- Job: closes the sloping top of a small indoor robot's nose, between its front panel and its deck. It comes off for service while the frame stays together.
- Datum: the kink where it meets the front panel is y = 0; y runs up the slope, x is measured from the middle.
- Sides: guard rails with inner faces at x = ±76.5. The deck's front edge is at y = 42.
- Behind it, flush with its inner face: two blocks with M3 threads at x = ±70, y = 31, and two joining straps with M3 threads at x = ±45 and ±55, y = 10.
- Load: a hand leaning on the middle with 40 N.
- Dry, dusty rooms, 5 to 35 °C.
- 300 a year.

This is a flat cover with six fixing points, so I rout it from phenolic laminate sheet: light, stiff, and no tool to pay for.

It is 152 mm wide, which leaves 0.5 mm to each rail, so it lifts straight out. Along the slope it runs from 0.5 to 38 mm. The half millimetre keeps it off the front panel at the kink, and the far end stops 4 mm short of the deck.

The hand's push sets the thickness. Across 140 mm between the blocks, 40 N gives 1,400 N mm. At 2 mm thick the section is 37.5 × 2² / 6 = 25 mm³, so 56 MPa. A 1.5 mm sheet would see 100 MPa, about where this laminate breaks.

Six plain 3.4 mm holes take M3 screws with enough play for the blocks' and straps' positions. The corners are rounded by 1.5 mm.

The part in CadQuery (millimetres):

```python
"""Brow panel."""

import cadquery as cq

CLEAR = {2.5: 2.9, 3: 3.4, 4: 4.5, 5: 5.5, 6: 6.6, 8: 8.5}
PANEL_T = 2
PANEL_HALF = 76
BROW_L = 38
HOOD_SCREW_W = 70
BROW_SCREW = 31
STRAP_W = 50
STRAP_SCREW = (5, 10)


def both(points):
    """The points, and their mirror images across x = 0."""
    return [(s * x, y) for x, y in points for s in (1, -1)]


def panel(half, y0, y1, radius, thickness):
    return (
        cq.Workplane("XY")
        .center(0, (y0 + y1) / 2)
        .rect(2 * half, abs(y1 - y0))
        .extrude(thickness)
        .edges("|Z")
        .fillet(radius)
    )


STRAP_HOLES = [STRAP_W + s * STRAP_SCREW[0] for s in (1, -1)]

holes = (
    cq.Workplane("XY")
    .pushPoints(both([(HOOD_SCREW_W, BROW_SCREW), *((x, STRAP_SCREW[1]) for x in STRAP_HOLES)]))
    .circle(CLEAR[3] / 2)
    .extrude(PANEL_T)
)

brow = panel(PANEL_HALF, 0.5, BROW_L, 1.5, PANEL_T).cut(holes)

result = brow
```
